- Backs up a rotating aluminium dial beneath a weld head, so that an overload cannot bend it.
- It stands on a deck, on a 0.46 mm shim that sets its height. The dial's flat underside runs 112 mm above the deck.
- In normal work the dial must pass freely, with 0.2 mm of air. Under overload it comes down on the part with up to 160 N, and may still be turning.
- An M8 screw comes up from below through the deck and reaches 15.5 mm past the shim.
- No neighbour stands within 40 mm of its axis below the dial.
- Five a year.

The height follows from the gap: 112 less 0.2 of air and 0.46 of shim leaves 111.34 mm. The top is ground to that size, and the shim takes up what deck and dial add.

It is a plain turned post. The foot is 36 mm across, so it stands square on its shim. Towards the top it tapers to 26 mm, and a chamfer leaves a flat face of 24 mm. That is less to grind, and still 450 mm² for 160 N, or 0.35 MPa. The chamfer keeps a sagging dial from meeting a sharp edge.

A turning dial may rub on it, so the piece is O1 tool steel, hardened at the tip only. The M8 thread in the foot is 20 mm deep, longer than the screw's reach, and stays soft.

The model, in FreeCAD:

```python
"""Anvil. Its foot is at z = 0, on top of the shim and so 0.46 above the deck."""

import FreeCAD as App
import Part
from FreeCAD import Vector

PITCH = {2.5: 0.45, 3: 0.5, 4: 0.7, 5: 0.8, 6: 1, 8: 1.25, 16: 2}  # ISO metric coarse
SHIM_T = 0.46  # the usual gauge of a shim; each is picked at assembly
RING_W = 15
RING_Z = 85
HUB_T = 12
DIAL_Z = RING_Z + RING_W + HUB_T
ANVIL_D, ANVIL_GAP = 36, 0.2  # set by its shim: the dial clears it, and meets it only under an overload
ANVIL_H = DIAL_Z - ANVIL_GAP - SHIM_T


def lathe(*corners):
    """A half section of (diameter, z) corners, revolved about an upright axis."""
    points = [Vector(d / 2, 0, z) for d, z in corners]
    section = Part.Face(Part.makePolygon(points + points[:1]))
    return section.revolve(Vector(0, 0, 0), Vector(0, 0, 1), 360)


def drill(shape, d, depth):
    return shape.cut(Part.makeCylinder(d / 2, depth))


def tap(shape, m, depth):
    """A blind thread, with its tap drill three pitches deeper."""
    shape = drill(shape, m, depth)
    return drill(shape, round(m - PITCH[m] + 0.01, 1), depth + 3 * PITCH[m])


h = ANVIL_H
anvil = lathe((0, 0), (ANVIL_D, 0), (ANVIL_D, h - 20), (ANVIL_D - 10, h - 10), (ANVIL_D - 10, h - 1), (ANVIL_D - 12, h), (0, h))
anvil = tap(anvil, 8, 20)

result = anvil
Part.show(result)
```
